Where the two 45° slopes of a hen house roof meet, the felt is folded over the ridge and needs a cover against sun and knocks. The roof is 924 mm long. Only its edge battens, 16 mm wide at each end, reach up to the cover; between them it spans free, at least 10 mm above the felt. The battens are solid for their outer 8 mm only, as a groove for the roof sheet runs along the inside. They have pilot holes for 3 x 20 mm screws 5 mm from the roof's ends, 18 mm down each slope from the line where the batten tops meet. A 6 mm end plate closes each end of the hollow beneath. It faces all weathers, and 3,000 are made a year.

Two 45° slopes meet at a right angle, so the cap is an L-shaped spruce moulding with legs 32 mm wide and 6 mm thick. The angle makes it stiff enough to span between the battens with no support, and its peak sheds water to both sides.

It is 936 mm long: the 924 mm roof plus 6 mm at each end, so the end plates sit under it and their upper edges stay covered.

Four countersunk holes, one in each leg at each end, are 5 mm in from the roof's ends, over the solid part of the battens. They are 24 mm from the cap's outer corner, which is 18 mm from the inner one, and 8 mm from the leg's edge. A 20 mm screw then has 14 mm in the batten. No screw goes through the felt.

The moulding is sawn, drilled in a jig and stained.

The model, in CadQuery:

```python
"""Ridge cap, turned from the way it sits on the roof.

Its outer corner, the peak, lies along X with the origin at mid-length;
one leg runs to +Y, the other to +Z.
"""

import cadquery as cq

ROOF_L = 924
CAP_W = 32
CAP_T = 6
CAP_END = 6
CAP_SCREW_IN, CAP_SCREW_DOWN = 5, 24
SMALL = 3
CLEAR = {SMALL: 3.2}

CAP_SECTION = [
    (0, 0),
    (CAP_W, 0),
    (CAP_W, CAP_T),
    (CAP_T, CAP_T),
    (CAP_T, CAP_W),
    (0, CAP_W),
]

ends = (CAP_SCREW_IN - ROOF_L / 2, ROOF_L / 2 - CAP_SCREW_IN)

cap = (
    cq.Workplane("YZ")
    .polyline(CAP_SECTION)
    .close()
    .extrude(ROOF_L / 2 + CAP_END, both=True)
    .faces("<Z")
    .workplane(origin=(0, CAP_SCREW_DOWN, 0))
    .pushPoints([(x, 0) for x in ends])
    .cskHole(CLEAR[SMALL], 2 * SMALL, 90)
    .faces("<Y")
    .workplane(origin=(0, 0, CAP_SCREW_DOWN))
    .pushPoints([(x, 0) for x in ends])
    .cskHole(CLEAR[SMALL], 2 * SMALL, 90)
)

result = cap
```
